A satellite receiver with a compass, about 50 g, stands on a thin rod above a drone, and this part is the rod's folding foot: upright in flight, down 90 degrees to one side only for transport. Heights count from the axis of a 2.5 mm hinge pin: the fixed post has a slot 4.06 mm wide with its floor 3.1 mm below the pin, and its top is at 4 mm; a nut with an M6 x 1 thread, at 6.5 to 17 mm when home, slides over the post and locks the joint; the 3.5 mm carbon rod is glued in with its end at 8 mm, and its last 3 mm are ground to a 2.46 mm square, which must keep the compass pointing forward. It works outdoors, and 150 are needed a year.

The part is turned from 6061-T6, 6 mm across and 20 mm long, with the thread from 6.5 mm to the top at 17 mm. Below that a tongue 4 mm wide is milled for the slot.

The tongue's heel decides the way it folds. On one side it is rounded at 3 mm about the pin and clears the floor by 0.1 mm. On the other it stays square, and its corner, 4.2 mm from the pin, can't pass the floor.

The rod sits in a 3.6 mm bore that ends in a 2.5 mm square, broached in line with the tongue. The rod can turn only about 1 degree in it. A 2.6 mm pilot hole leaves the broach just the corners to cut, with 1 mm below for chips. Between bore and thread only some 0.5 mm of wall is left; in flight the nut surrounds it and carries the bending to the post.

The part in OpenSCAD (millimetres):

```openscad
// Mast stem. Its heel is square on one side and round on the other: it stands against the slot's floor, and folds outward only.

$fn = 96;
eps = 0.01;

MAST_PIN_BORE = 2.55;
// M6; from the pivot
STEM_D = 6;
STEM_PITCH = 1;
STEM_TONGUE = 4;
STEM_SHOULDER = 6.5;
STEM_TOP = 17;
STEM_FLOOR = 8;
STEM_PLAY = 0.1;
ROD_SEAT = 3.6;
ROD_SQUARE_L = 3;
SEAT_SQUARE = 2.5;
SEAT_PILOT = 2.6;
CHIP_ROOM = 1;

STEM_SQUARE_END = STEM_FLOOR - 2 * STEM_PLAY;

module drilled(d, depth) {
    translate([0, 0, -depth])
        cylinder(d = d, h = depth + eps);
}

// Round where the rod's shoulder stands.
module rod_seat(d, depth, square_depth) {
    drilled(d, depth);
    translate([-SEAT_SQUARE / 2, -SEAT_SQUARE / 2, -square_depth])
        cube([SEAT_SQUARE, SEAT_SQUARE, square_depth + eps]);
}

module blank() {
    r = STEM_D / 2;
    c = STEM_PITCH * 0.6;
    rotate_extrude()
        polygon([
            [0, -r],
            [r, -r],
            [r, STEM_TOP - c],
            [r - c, STEM_TOP],
            [0, STEM_TOP]
        ]);
}

module stem() {
    difference() {
        blank();

        translate([0, 0, STEM_TOP]) {
            rod_seat(ROD_SEAT, STEM_TOP - STEM_FLOOR - ROD_SQUARE_L, STEM_TOP - STEM_SQUARE_END);
            drilled(SEAT_PILOT, STEM_TOP - STEM_SQUARE_END + CHIP_ROOM);
        }

        // flats of the tongue
        for (k = [-1, 1])
            translate([0, k * (STEM_TONGUE + STEM_D) / 2, STEM_SHOULDER - STEM_TOP / 2])
                cube([2 * STEM_D, STEM_D, STEM_TOP], center = true);

        // round side of the heel
        rotate([90, 0, 0])
            linear_extrude(2 * STEM_D, center = true)
                difference() {
                    translate([-STEM_D, -STEM_D])
                        square(STEM_D);
                    circle(d = STEM_D);
                }

        // pivot pin
        rotate([90, 0, 0])
            cylinder(d = MAST_PIN_BORE, h = 2 * STEM_D, center = true);
    }
}

stem();
```
